Needed: 1,500 a year, three for each robot arm. Behind a joint's brake, this part holds an encoder's read head and a round circuit board.

Positions are from the joint's axis, angles from x.

- The brake's back is 60 mm in diameter. Three M3 screws pass at radius 26.5, at 0°, 120° and 240°; two 2 mm pegs stand at the same radius, at 90° and 270°.
- Encoder rings 32 mm in diameter turn in the middle.
- The read head sits at x = −19.9: M2 screws at y = ±5.5, 2 mm pegs at y = ±9. Its 6 mm wide nose reaches down beside the rings, out to x = −23.4.
- M3 spacers for the board stand at radius 34, at 65°, 125°, 235° and 295°.
- Cable sockets hang down from the board near its edge, between the spacers; their space must stay free.
- The head's place relative to the axis must repeat after service.

Everything here lies in one plane, so a flat plate will do. I laser-cut it from 3 mm 5052 aluminium, then drill, ream and tap it in a jig. The thickness gives six pitches of thread for the M3 spacers and seven and a half for the M2 screws.

The body is a 62 mm disc with a 34 mm hole, which clears the turning rings by 1 mm. A notch 6.6 mm wide lets the head's nose down beside them. Only four lugs, each 8 mm wide, reach out to the spacers. A full disc would be simpler, but would block the sockets that hang between them.

Screws alone would let the head shift within their clearance. So reamed 2 mm holes take the pegs of both brake and head, and the reading position comes back after each service. The brake screws have plain 3.4 mm holes and only clamp.

The part in CadQuery (millimetres):

```python
"""Board bracket arm. Pegged to the brake's back: carries the encoder's read heads and the drive board's posts."""

import math
import cadquery as cq

CLEAR = {2: 2.4, 2.5: 2.7, 3: 3.4, 4: 4.5, 5: 5.5, 6: 6.6, 8: 9}

BRACKET = 3
READER, READER_HEAD = (7, 21, 2.5), 6  # its foot, and the width of its head
READER_GAP, READER_SCREWS, READER_PEGS, PEG = 0.4, 11, 18, 2
BOARD_POSTS = (65, 125, 235, 295)
BRAKE, BRAKE_CIRCLE, SMALL = 60, 53, 3
ENCODER = (29, 32)
BOARD, POST_CIRCLE = 76, 68


def polar(radius, angle):
    return radius * math.cos(math.radians(angle)), radius * math.sin(math.radians(angle))


def circle(diameter, count, start=0.0):
    return [polar(diameter / 2, start + k * 360 / count) for k in range(count)]


reader_middle = -(ENCODER[1] + READER[0]) / 2 - READER_GAP


def reader_screws(apart=READER_SCREWS):
    return [(reader_middle, side * apart / 2) for side in (1, -1)]


brake_screws = circle(BRAKE_CIRCLE, 3)
board_posts = [polar(POST_CIRCLE / 2, a) for a in BOARD_POSTS]
brake_pegs = circle(BRAKE_CIRCLE, 2, 90)


def board_bracket_outline():
    outline = cq.Workplane("XY").circle(BRAKE / 2 + 1).extrude(BRACKET)
    width = BOARD - POST_CIRCLE
    for angle in BOARD_POSTS:
        lug = (
            cq.Workplane("XY")
            .pushPoints([polar(POST_CIRCLE / 2 - 4, angle)])
            .slot2D(8 + width, width, angle)
            .extrude(BRACKET)
        )
        outline = outline.union(lug)
    bore = cq.Workplane("XY").circle(ENCODER[1] / 2 + 1).extrude(BRACKET)
    length = READER[0] / 2 + 0.3 - reader_middle
    slot = (
        cq.Workplane("XY")
        .center(-length / 2, 0)
        .rect(length, READER_HEAD + 0.6)
        .extrude(BRACKET)
    )
    return outline.cut(bore.union(slot))


bracket = (
    board_bracket_outline()
    .faces(">Z")
    .workplane(origin=(0, 0, 0))
    .pushPoints(brake_screws)
    .hole(CLEAR[SMALL])
    .pushPoints(board_posts)
    .hole(SMALL)
    .pushPoints(reader_screws())
    .hole(2)
    .pushPoints(brake_pegs + reader_screws(READER_PEGS))
    .hole(PEG)
)

result = bracket
```
